Four small servos in a robot's palm warm up while it holds an object: 5.3 W together. Behind them lies an aluminium plate that can shed the heat, but there is a 1.6 mm gap between. Bridge it with no more than 5 K across the bridge.

The servos' end faces are 12.2 mm wide and 22.8 mm high. Centres (x, z): (-16.5, 88.8), (-4, 99.8), (8.5, 91.8), (21, 83.8). The plate's corners are (-14, 77), (27, 77), (30, 117), (6, 125), (-27, 119), (-25, 99).

Faces may differ by a few tenths of a millimetre in depth, and the plastic cases must not be pushed hard. The plate comes off for repairs, and the bridge should come away with it. Screw posts stand at (-14.5, 113), (19, 113) and (-6, 81). Quantity: 300 a year.

Paste cannot fill 1.6 mm, and a metal block would not follow four faces at different depths. A soft, ceramic-filled silicone sheet does both. I take 2 mm, squeezed by 0.4 mm to fill the gap, so that it still touches a servo that sits slightly low.

One piece covers all four servos. Its outline is four staggered rectangles, 12.7 x 23.3 mm, merged and cut off where the plate ends. That loses a corner at the first servo and a strip at the last, and leaves about 1,030 mm². The servos' faces, slightly smaller than the rectangles, touch about 990 mm² of it. At 3 W/mK the drop is 5.3 × 0.0016 / (3 × 0.00099) = 2.9 K.

The shape stays clear of the three screw posts. It is cut flat from sheet and stuck to the plate, so it lifts off with it.

CAD program (CadQuery, mm):

```python
"""Thermal pad."""

import cadquery as cq

COVER_T, CHASSIS_T = 1.5, 2.5
MICRO = dict(length=22.8, width=12.2, axis=6.1)
WINDOW_PLAY = 0.5
WINDOW_R = 1.25
COVER_Y = -17
BACK_GAP, PALM_GAP = 20, 20
CHASSIS_Y = COVER_Y + COVER_T + BACK_GAP
SEAT_Y = CHASSIS_Y + CHASSIS_T
PALM_PLATE = [(30, 117), (6, 125), (-27, 119), (-25, 99)]  # the plate's four upper corners
LEDGE_Z = 73
LEDGE_X0 = -14
LEDGE_X1 = 27
LEDGE_BEND = 4
GAP_PAD_T = 2  # soft 3 W/mK gap filler, squeezed to 1.6 between the finger servos and the palm plate
FINGERS = {"index": (-23, 130, -4, 83.5), "middle": (-6.5, 141, -1, 94.5), "ring": (10.5, 136, 1, 86.5), "little": (27.5, 125, 3, 78.5)}
SERVO_X0, SERVO_PITCH = -16.5, 12.5


def servo_mid(s):
    return s["axis"] - s["length"] / 2


def facing(y):
    """Sketch plane across the palm at y, with x and z as its axes; a negative extrusion runs toward the palm."""
    return cq.Workplane("XZ", origin=(0, y, 0))


SERVO_CENTRES = [(SERVO_X0 + k * SERVO_PITCH, row[3] - servo_mid(MICRO)) for k, row in enumerate(FINGERS.values())]


def servo_block(y, thickness):
    """The four staggered finger servos with their play, rounded at every corner."""
    block = cq.Workplane("XZ")
    for x, z in SERVO_CENTRES:
        block = block.union(
            facing(y)
            .center(x, z)
            .rect(MICRO["width"] + WINDOW_PLAY, MICRO["length"] + WINDOW_PLAY)
            .extrude(thickness)
        )
    return block.edges("|Y").fillet(WINDOW_R)


def palm(y, thickness):
    return (
        facing(y)
        .polyline([(LEDGE_X0, LEDGE_Z + LEDGE_BEND), (LEDGE_X1, LEDGE_Z + LEDGE_BEND), *PALM_PLATE])
        .close()
        .extrude(thickness)
    )


pad_y = SEAT_Y + PALM_GAP
result = servo_block(pad_y, GAP_PAD_T).intersect(palm(pad_y, GAP_PAD_T))
```
